- Job: cover a drain window in the side wall of an underwater pool cleaner. It must stay shut while the pump sucks on the body, and let the water out when the cleaner is lifted from the pool.
- Wall: flat and upright, with the flap on its outside. The window is 49 mm long and 25 mm high at that face.
- Pegs: three, 3.6 mm thick, 20 mm above the window's middle; one is central and the others stand 18 mm to each side. After fitting, their ends are formed into 7 mm heads.
- Load: suction of up to 3.5 kPa from inside.
- Water: chlorinated or salt, up to 35 °C.
- The same piece should fit the left and the right wall.
- Quantity: 100,000 a year.

The flap needs no hinge if it can bend, so I make it from plain rubber sheet. EPDM stands chlorine and warm water. At 1.5 mm it is limp enough for draining water to push it open.

The outline is 58 x 44 mm with rounded corners. It laps the wall by 4.6 mm beside and below the window, which gives the suction a rim to press on. At 3.5 kPa the rubber bows into the window; that the rim then still holds is to be tested. Above the window it runs on past the pegs. Between the formed heads and the window's upper edge a strip of about 4 mm stays free, and there the flap bends.

The three holes are 3.8 mm, so it drops over the 3.6 mm pegs without stretching, and the heads keep it on. All of this is a flat outline with round holes, so one stroke of a rule die cuts it. It is symmetrical about its upright middle line and fits either wall.

The part in build123d (millimetres):

```python
"""Drain flap. Sucked shut while the pump runs."""

from build123d import *

DRAIN_AT, DRAIN_SIZE, DRAIN_PEGS, FLAP_THICKNESS = (-27, 34), (48, 24), [(-45, 54), (-27, 54), (-9, 54)], 1.5
PEG_D = 3.6

with BuildPart() as flap:
    with BuildSketch():
        with Locations((0, 5)):
            RectangleRounded(DRAIN_SIZE[0] + 10, DRAIN_SIZE[1] + 20, 4)
        with Locations([(y - DRAIN_AT[0], z - DRAIN_AT[1]) for y, z in DRAIN_PEGS]):
            Circle(PEG_D / 2 + 0.1, mode=Mode.SUBTRACT)
    extrude(amount=FLAP_THICKNESS)

result = flap.part
```
